Two hollow posts at the front of a cargo drone hold a carrying bar between them. Each post is split along the middle of the side beam it straddles; this is the right-hand half, 600 a year. Take y rearward and z up from the beam's centre. The beam is 30 mm wide and 80 mm high. M5 bolts cross both halves at (-182, 22) and (-160, -4), through the beam, and at (-202, 88), above it. The bar's axis is at (-244, 150). On one side of the craft this half meets the bar's end, 25 mm across and 18 mm from the split; on the other it takes an 18 mm washer there instead. An 8 mm steel sleeve passes through both halves for the bar's screw. A cover begins at y = -141. Lifting puts about 200 N on each post. Sun, rain and knocks are normal.

The post must grip a beam, reach forward to the bar and look whole from outside. Two moulded half-shells do this, and ASA stands the sun. The load is small: 200 N at the bar, at most 72 mm from the section just above the beam, stresses it by about 2.5 MPa: 2.1 in bending and 0.4 in tension. So I choose the 3 mm wall for moulding and knocks.

The half is 21 mm deep, with 3° of draft and edges rounded by 5 mm. Its rim is cut away to sit on the beam's top and pass down its side. At the two lower bolts, dimples bring the wall in to touch the beam, so the bolts clamp plastic on metal and their heads lie sunk.

Above the beam nothing backs the wall. There, hollow bosses reach to the split and meet those of the other half. At the head a 27 mm well takes either the bar's end or the washer, so the same half fits both sides. Its 8.2 mm hole lets the steel sleeve take the screw's force.

The model, in CadQuery:

```python
"""Front post right half."""

import math
import cadquery as cq

BEAM_W = 30
BEAM_H = 80
DRAFT, PIN_DRAFT = 1, 0.6                       # degrees, on hollow bosses, and on cored holes
POST_HALF, POST_WALL, POST_R, POST_DRAFT, POST_DIMPLE = 21, 3, 5, 3, 13
POST_OUTLINES = ([(-270, 162, 8), (-247, 106, 40), (-228, 68, 30), (-198, 46, 6), (-197, -20, 10), (-144, -20, 10), (-146, 44, 30), (-180, 114, 40), (-238, 175, 8)],
                 [(170, 242, 8), (150, 146, 80), (114, 56, 40), (89, 24, 20), (88, -20, 10), (194, -20, 10), (198, 50, 40), (214, 130, 80), (222, 236, 8)])
POST_BOLTS = ([(-182, 22), (-160, -4), (-202, 88)], [(106, -4), (178, 22), (174, 106)])
POST_HEADS = ((-244, 150), (196, 220))          # the front post's, at the carrying bar, and the rear post's
BAR_SLEEVE = (6.4, 8)
CARRY_D = 25
CLEAR = {3: 3.4, 4: 4.5, 5: 5.5, 6: 6.6, 8: 9, 10: 10.5}


def outline(plane, corners):
    """A closed wire on a plane from (x, y, corner radius)."""
    points = [cq.Vector(x, y) for x, y, _ in corners]
    marks = []
    for k, (p, (_, _, r)) in enumerate(zip(points, corners)):
        if not r:
            marks.append([p])
            continue
        a, b = (points[k - 1] - p).normalized(), (points[(k + 1) % len(points)] - p).normalized()
        half = a.getAngle(b) / 2
        marks.append([p + a * (r / math.tan(half)), p + (a + b).normalized() * (r / math.sin(half) - r), p + b * (r / math.tan(half))])
    start = marks[0][-1]
    wire = cq.Workplane(plane).moveTo(start.x, start.y)
    for mark in marks[1:] + marks[:1]:
        wire = wire.lineTo(mark[0].x, mark[0].y)
        if len(mark) == 3:
            wire = wire.threePointArc((mark[1].x, mark[1].y), (mark[2].x, mark[2].y))
    return wire.close()


def boss(at, side, d, length, draft=DRAFT, radius=0):
    """A moulded peg or well along x, to the given side, d across at its far end, which the radius rounds."""
    plane = cq.Plane(origin=at, xDir=(0, 0, side), normal=(0, 1, 0))
    profile = outline(plane, [(0, 0, 0), (d / 2 + length * math.tan(math.radians(draft)), 0, 0), (d / 2, length, radius), (0, length, 0)])
    return profile.revolve(360, (0, 0), (0, 1))


def notches(part):
    """The edges in which two faces meet in a sharp inside corner."""
    solid = part.solids().val()
    found = []
    for edge in solid.Edges():
        middle = edge.positionAt(0.5)
        n = [face.normalAt(middle) for face in edge.ancestors(solid, "Face")]
        if math.degrees(n[0].getAngle(n[-1])) > 25 and solid.isInside(middle + (n[0] - n[-1]) * 0.05):
            found.append(edge)
    return found


POST_SEAT = POST_HALF - POST_WALL


def post_body(k, hand, wall):
    """Half a post, from its middle plane outward, or with a wall the room inside it."""
    plane = cq.Plane(origin=(0, 0, 0), xDir=(0, hand, 0), normal=(hand, 0, 0))
    plan = outline(plane, [(hand * y, z, r) for y, z, r in POST_OUTLINES[k]])
    if wall:
        plan = plan.offset2D(-wall)
    body = plan.extrude(POST_HALF - wall, taper=POST_DRAFT)
    return body.faces(">X" if hand > 0 else "<X").edges().fillet(POST_R - wall)


def post_holes(k):
    """y, z, the hole and its dimple: for the bolts, and at the head for the carrying bar or, on a rear post, one more bolt."""
    return [(y, z, CLEAR[5], POST_DIMPLE) for y, z in POST_BOLTS[k]] + [(*POST_HEADS[k], *((BAR_SLEEVE[1] + 0.2, CARRY_D + 2), (CLEAR[5], 0))[k])]


k = 0
hand = -1

part = post_body(k, hand, 0).cut(post_body(k, hand, POST_WALL))
for y, z, hole, dimple in post_holes(k):
    if dimple:
        part = part.union(boss((hand * POST_SEAT, y, z), -hand, dimple + 3, POST_WALL, draft=40))
    if z > BEAM_H / 2:
        part = part.union(boss((hand * POST_SEAT, y, z), -hand, hole + 4.5, POST_SEAT))
part = part.newObject(notches(part)).fillet(1.2)

beam = (
    cq.Workplane("XZ")
    .polyline([(0, -50), (hand * BEAM_W / 2, -50), (hand * BEAM_W / 2, BEAM_H / 2), (0, BEAM_H / 2 + 0.3)])
    .close()
    .extrude(300, both=True)
)
part = part.cut(beam)

for y, z, _, dimple in post_holes(k):
    if dimple:
        part = part.cut(boss((hand * (POST_HALF + 1), y, z), -hand, dimple, POST_WALL + 1, draft=POST_DRAFT, radius=1.2))
for y, z, hole, _ in post_holes(k):
    part = part.cut(boss((0, y, z), hand, hole, POST_HALF, draft=PIN_DRAFT))

result = part
```
